A tray under a mower's control panel keeps a circuit board dry. Its rim needs a seal against the flat underside of the panel.

Datum: centre of the tray's opening, x across, y fore and aft, mm.
- A locating lip on the tray stands 84.2 × 75.2 outside, corner radius 5.1.
- The flat seat round the lip extends to 92 × 83.
- Feet beside four screws at (±26,-49) and (±26,47.5) hold seat and panel 1.4 apart.
- Above the panel water may stand; hose spray can reach the tray from below.
- The screws are only 2.9 mm and the panel is 2.5 thick, so closing force must stay low.
- It may be opened for repair; 20,000 a year.

Low force on a thin panel rules out a hard rubber ring, and the feet already fix the gap. I use closed-cell foam 2 mm thick, squeezed to 1.4, which is 30%.

The frame's inside is 84.6 × 75.6 mm, so it slips over the tray's lip with 0.2 mm per side and needs no glue to stay in place. Outside it measures 90.8 × 81.8 mm, which keeps it on the seat with 0.6 mm to spare. That leaves a band 3.1 mm wide all round. The corners follow the lip, so the band keeps its width there.

The screws lie outside the frame and need no holes in it. A steel-rule die cuts the frame from sheet in one stroke.

The part in build123d (millimetres):

```python
"""Cover gasket. The centre of the tray's opening lies at x = 0, y = -91.5 here, and the frame's underside, on the tray's seat, at z = 0."""

import math
from build123d import *

KEY_BAY = (82, 73, 4, 0, -91.5)
FOAM = 2
FOAM_FRAME = (1.3, 4.4)


def oblong(width, length, r, x=0, y=0):
    return [(x + i * width / 2, y + j * length / 2, r) for i, j in ((1, -1), (1, 1), (-1, 1), (-1, -1))]


def outline(corners, grow=0.0):
    """The wire round counter-clockwise corners (x, y, radius), grown outward."""
    spots, runs = [Vector(*c[:2]) for c in corners], []
    for k, corner in enumerate(corners):
        a, b = (spots[k] - spots[k - 1]).normalized(), (spots[(k + 1) % len(spots)] - spots[k]).normalized()
        turn = math.atan2(a.cross(b).Z, a.dot(b))
        tip = spots[k] + Vector(a.Y + b.Y, -a.X - b.X) * (grow / (1 + a.dot(b)))
        r = max(corner[2] + math.copysign(1, turn) * grow, 0.3) if corner[2:] and corner[2] else 0
        reach = r * abs(math.tan(turn / 2))
        runs.append((tip - a * reach, tip + (b - a).normalized() * (r / math.cos(turn / 2) - r), tip + b * reach) if r else (tip,))
    edges = []
    for run, following in zip(runs, runs[1:] + runs[:1]):
        edges += [Edge.make_three_point_arc(*run)] if run[1:] else []
        edges.append(Edge.make_line(run[-1], following[0]))
    return Wire(edges)


def profile(corners, grow=0.0):
    return Face(outline(corners, grow))


bay = KEY_BAY

with BuildPart() as gasket:
    with BuildSketch():
        add(profile(oblong(*bay), FOAM_FRAME[1]))
        add(profile(oblong(*bay), FOAM_FRAME[0]), mode=Mode.SUBTRACT)
    extrude(amount=FOAM)

result = gasket.part
```
